A water-powered boxing toy ducks when the player rocks a handle. This part is the pumping cylinder's barrel, lying in the controller's base.

Datum: the barrel's pivot axis, where it crosses the bore's centreline.

- Pivots on two plastic pins, 3.8 mm where they enter, which reach 7.4 mm in from the base's walls. The wall faces are 17.8 mm in front of the centreline and 14.8 mm behind.
- Takes a rubber-capped piston made for a 12.4 mm bore that narrows 0.6 degrees a side. The bore runs from 5.5 to 27.5 mm from the pivot.
- A collar of 15.26 mm bore snaps over the mouth. It has two opposite windows, 3.4 mm wide, 1.2 to 3.7 mm below the mouth.
- Soft tube, 4 by 2.5 mm, leaves upward, square to bore and pivot, held by a clip. One jaw of the clip, 1.3 mm thick, grips a 3.4 mm neck behind the tube; the other, 2.6 mm thick and right beside it, goes over the tube's end.
- Pushes and sucks; 6 bar if overfilled.
- The child should see the water.
- 60,000 a year.

The water has to be visible and the pressure is modest, so I mould the barrel in clear polycarbonate. Its outside is 15 mm, which leaves 1.3 mm of wall at the wide end of the sealing bore. At 6 bar the hoop stress is 0.6 × 12.4/(2 × 1.3) = 2.9 MPa.

The mould splits lengthwise. One slide draws the tapered bore with a flared lead-in, 13.1 mm at the mouth, so the rubber lips enter without folding. A second slide forms the whole nipple, which leaves no seam for water to follow. The nipple is 3.4 mm across and 2.5 mm at the tip, so the tube starts easily and then stretches by a third. A groove behind it seats the clip.

A 6.9 mm cross tube, 32 mm long, fills the space between the walls with 0.3 mm free at each end. Its blind 4.0 mm holes give the pins 0.2 mm of play and stay clear of the water passage. Two small ramped lugs hold the collar.

CAD program (build123d, mm):

```python
"""Rocker barrel. x runs to the back of the controller, z along the bore to its mouth, and -y is up."""

import math
from build123d import *

DRAFT = 1.0  # degrees on walls
PIN_DRAFT = 0.6  # degrees on pins and their holes, which taper alike; the cylinders' bores too
EDGE = 0.4  # edge break and lead-in
SLIP = 0.1
SNUG = 0.2
LEAN_CYLINDER = (12.4, 15, 22, 0.6)
FLOOR = 5.5
OUTLET_D = 7.5
BARB = 0.35
LEAD_IN = (0.35, 1.1)
NIPPLE_D, NIPPLE_TIP, NIPPLE_BORE, NIPPLE_LENGTH = 3.4, 2.5, 1.35, 7  # it stretches the tube's bore by a third, and its outside to 4.6
NIPPLE_ROOT, NIPPLE_GROOVE, NIPPLE_FLANGE, NIPPLE_DRAFT = 4, 3.4, 0.6, 0.5
CLIP_JAWS = (-1.3, 2.6)
NIPPLE_SEAT = 6
BASE_DEPTH = 41
BASE_WALL = 4.2
MASTER_Y = 22
PIVOT_PIN = 4
PIVOT_SEAT = 0.6  # the pins' heads lie so deep in the walls


def spot(axis, at, h):
    """The point of an outline at height h along the pull."""
    a, b = at[:2]
    return Vector({"x": (h, a, b), "y": (a, h, b), "z": (a, b, h)}[axis])


def contour(axis, outline, h, r=0.0, inset=0.0):
    """An outline at height h, moved in by inset, with corner radius r or a corner's own third number."""
    points = [Vector(*p[:2]) for p in outline]
    hand = math.copysign(1, sum(a.cross(b).Z for a, b in zip(points, points[1:] + points[:1])))
    corners = []
    for k, p in enumerate(points):
        before, after = p - points[k - 1], points[(k + 1) % len(points)] - p
        a, b = before.normalized(), after.normalized()
        tip = p + Vector(-a.Y - b.Y, a.X + b.X) * (hand * inset / (1 + a.dot(b)))
        half = math.acos(max(-1, min(1, a.dot(b)))) / 2
        radius = outline[k][2] if len(outline[k]) > 2 else r
        if not radius:
            corners.append([tip])
            continue
        radius = min(radius, 0.45 * min(before.length, after.length) / math.tan(half))
        radius = max(radius - math.copysign(1, a.cross(b).Z * hand) * inset, 0.15)
        reach = radius * math.tan(half)
        corners.append([tip - a * reach, tip + (b - a).normalized() * (radius / math.cos(half) - radius), tip + b * reach])
    corners = [[spot(axis, tuple(p), h) for p in corner] for corner in corners]
    edges = []
    for corner, following in zip(corners, corners[1:] + corners[:1]):
        if len(corner) == 3:
            edges.append(Edge.make_three_point_arc(*corner))
        edges.append(Edge.make_line(corner[-1], following[0]))
    return Wire(edges)


def feature(solid, mode):
    if mode != Mode.PRIVATE:
        add(solid, mode=mode)
    return solid


def levels(low, widest, high, edge, draft):
    """Heights and insets of a feature that narrows both ways from its widest plane and ends in an edge break."""
    found = [(widest, 0)]
    for end in (low, high):
        depth = abs(end - widest)
        if depth:
            way, broken = math.copysign(1, end - widest), min(edge, depth)
            inset = (depth - broken) * math.tan(math.radians(draft))
            if 0 < broken < depth - 1e-6:
                found.append((end - way * broken, inset))
            found.append((end, inset + broken))
    return sorted(found)


def plate(axis, outline, low, widest, high, r=0.8, edge=EDGE, draft=DRAFT, mode=Mode.ADD):
    """An outline extruded with draft both ways from its widest plane."""
    return feature(Solid.make_loft([contour(axis, outline, h, r, inset) for h, inset in levels(low, widest, high, edge, draft)], ruled=True), mode)


def slab(axis, outline, root, tip, r=0.8, edge=EDGE, draft=DRAFT, mode=Mode.ADD):
    """An outline extruded with draft from root to tip."""
    return plate(axis, outline, root, root, tip, r, edge, draft, mode)


def profile(axis, outline, low, high, r=0.0, mode=Mode.SUBTRACT):
    """A straight extrusion across the pull."""
    return slab(axis, outline, low, high, r, 0, 0, mode)


def turned(start, toward, steps, mode=Mode.ADD):
    """A revolve from start, through steps of (distance, diameter)."""
    frame = Plane(Vector(start), z_dir=Vector(toward) - Vector(start))
    section = [(0, 0, steps[0][0]), *((d / 2, 0, s) for s, d in steps), (0, 0, steps[-1][0])]
    return feature(Solid.revolve(Face(Wire.make_polygon(section)), 360, Axis.Z).moved(frame.location * Rot(0, 0, 37)), mode)


def drum(axis, at, d, low, widest, high, edge=EDGE, draft=DRAFT, mode=Mode.ADD):
    """A round boss that narrows both ways from its widest plane."""
    return turned(spot(axis, at, 0), spot(axis, at, 1), [(h, d - 2 * inset) for h, inset in levels(low, widest, high, edge, draft)], mode)


def boss(axis, at, d, root, tip, edge=EDGE, draft=DRAFT, mode=Mode.ADD):
    return drum(axis, at, d, root, root, tip, edge, draft, mode)


def hole(axis, at, d, mouth, floor):
    boss(axis, at, d, mouth, floor, 0, PIN_DRAFT, Mode.SUBTRACT)


def running(d, beyond):
    """The hole in which the core of a peg for a hole of diameter d runs, from so far beyond the peg's root."""
    return d - SLIP - 2 * beyond * math.tan(math.radians(PIN_DRAFT)) + SNUG


def mouth(cylinder):
    return FLOOR + cylinder[2]


def bore_at(cylinder, depth):
    return cylinder[0] - 2 * depth * math.tan(math.radians(PIN_DRAFT))


def barrel(cylinder, nipple, seat=NIPPLE_SEAT, outlet=(0, 0), outlet_d=OUTLET_D, lugs="x"):
    """A barrel along z with its outlet boss at z = 0, the nipple pointing along nipple, and two lugs for the collar."""
    top, outside, r, start = mouth(cylinder), cylinder[1], cylinder[1] / 2, Vector(outlet)
    turned((0, 0, 0), (0, 0, 1), [(FLOOR - 1.6, 1), (FLOOR - 1.5, outside - 1), (FLOOR - 1, outside), (top - 0.2, outside), (top, outside - 0.4)])
    turned(start, start + (0, 0, 1), [(0.35 - outlet_d / 2, outlet_d - 1.8), (1.25 - outlet_d / 2, outlet_d), (FLOOR - 1.3, outlet_d)])
    groove, flange = seat + CLIP_JAWS[0] - 0.2, seat + NIPPLE_FLANGE
    root = [(0, NIPPLE_ROOT), (groove, NIPPLE_ROOT), (groove + 0.04, NIPPLE_GROOVE), (seat - 0.04, NIPPLE_GROOVE), (seat, NIPPLE_ROOT), (flange, NIPPLE_ROOT)]  # the tube clip sits in the groove
    turned(start, start + nipple, [*root, (flange, NIPPLE_D), (seat + NIPPLE_LENGTH - 0.8, NIPPLE_D - 0.05), (seat + NIPPLE_LENGTH, NIPPLE_TIP)])
    for way in (1, -1):
        ramp = [(way * (r - 0.6), top - 3.6), (way * (r + 0.08 + BARB), top - 3.6), (way * (r + 0.08 + BARB), top - 3), (way * (r - 0.3), top - 1.4), (way * (r - 0.6), top - 1.4)]
        profile("y" if lugs == "x" else "x", ramp, -1.4, 1.4, mode=Mode.ADD)


def waterway(cylinder, nipple, seat=NIPPLE_SEAT, outlet=(0, 0)):
    """The bore with its lead-in for the lips, and the passage from it to the nipple's tip."""
    (wider, deep), top = LEAD_IN, mouth(cylinder)
    turned((0, 0, 0), (0, 0, 1), [(FLOOR, bore_at(cylinder, cylinder[2])), (top - deep, bore_at(cylinder, deep)), (top, cylinder[0] + 2 * wider)], Mode.SUBTRACT)
    hole("z", outlet, 2.6, FLOOR, -1)
    taper = 2 * (seat + NIPPLE_LENGTH) * math.tan(math.radians(NIPPLE_DRAFT))
    turned(Vector(outlet), Vector(outlet) + nipple, [(0, NIPPLE_BORE - taper), (seat + NIPPLE_LENGTH, NIPPLE_BORE)], Mode.SUBTRACT)


MASTER_BOSS = (BASE_WALL + 0.3 - MASTER_Y, BASE_DEPTH - BASE_WALL - 0.3 - MASTER_Y)

with BuildPart() as body:
    barrel(LEAN_CYLINDER, (0, -1, 0))
    drum("x", (0, 0), 6.9, MASTER_BOSS[0], 0, MASTER_BOSS[1])
    for end in MASTER_BOSS:
        hole("x", (0, 0), running(PIVOT_PIN, BASE_WALL + 0.3 - PIVOT_SEAT), end, math.copysign(3.4, end))
    waterway(LEAN_CYLINDER, (0, -1, 0))

result = body.part
```
